A lead screw shifts a heavy slide in a rehabilitation platform, and this part ties the screw's three supports and two limit switches to the steel floor frame. Take the screw's axis at mid travel as datum. The supports' feet are 54 mm wide and 20 mm long and stand 25 mm below the axis, centred at −207, −144 and +144 mm, each with two M5 screws 42 mm apart. The switches stand at the same level at ±120 mm, 31 mm to one side, with M3 screws 18 mm apart. Frame beams leave a channel 80 mm wide; in one of the two places there is a beam on one side only, and a cross member at +165 mm. The space ends 37 mm below the axis. The screw thrusts up to 1265 N along its axis; 120 are needed a year.

All three supports must share one level, or the screw binds, so one plate carries them all. It is laser-cut from 8 mm S235, which welds to the frame, and measures 382 × 80 × 7 mm when finished. The width fills the channel, so its edges can be welded to the beams; the +165 mm end meets the cross member.

The thrust acts 25 mm above the plate: 1265 N × 25 mm = 32 N m. A support tips about its foot's edge, 10 mm from its screws, which gives 3.2 kN, or 1.6 kN for each M5. Seven millimetres of plate give 1.4 diameters of thread, enough for that.

Welding warps a plate this long. The top is therefore faced by 1 mm, down to the supports' level, and the six M5 and four M3 holes are tapped, after welding. All the holes go through, so chips and coating can be cleared from them.

The part in OpenSCAD (millimetres):

```openscad
// Screw bed.

$fn = 96;

eps = 0.01;

STROKE = 220;
NUT_L = 48;
SCREW_BED_X = [-217, 165];
SCREW_BED_W = 80;
SCREW_BED_T = 7;
SCREW_BED_TOP = -25;
PILLOW_X = (STROKE + NUT_L) / 2;
PILLOW_T = 20;
PILLOW_SCREW_Y = 21;
PILLOW_SCREW_D = 5;
GEARMOTOR_X = -217;
SWITCH_X = STROKE / 2 + 10;
SWITCH_Y = 31;
SWITCH_SCREW_X = 9;
SWITCH_SCREW_D = 3;


// A tapped hole through the bed.
module thread(d) {
    translate([0, 0, SCREW_BED_TOP - SCREW_BED_T - eps])
        cylinder(d = d, h = SCREW_BED_T + 2 * eps);
}


module screw_bed() {
    difference() {
        translate([SCREW_BED_X[0], -SCREW_BED_W / 2, SCREW_BED_TOP - SCREW_BED_T])
            cube([SCREW_BED_X[1] - SCREW_BED_X[0], SCREW_BED_W, SCREW_BED_T]);

        // pillow screws
        for (s = [-1, 1], x = [-PILLOW_X - PILLOW_T / 2, PILLOW_X + PILLOW_T / 2, GEARMOTOR_X + PILLOW_T / 2])
            translate([x, s * PILLOW_SCREW_Y, 0])
                thread(PILLOW_SCREW_D);

        // limit switch screws
        for (s = [-1, 1], t = [-1, 1])
            translate([s * SWITCH_X + t * SWITCH_SCREW_X, SWITCH_Y, 0])
                thread(SWITCH_SCREW_D);
    }
}


screw_bed();
```
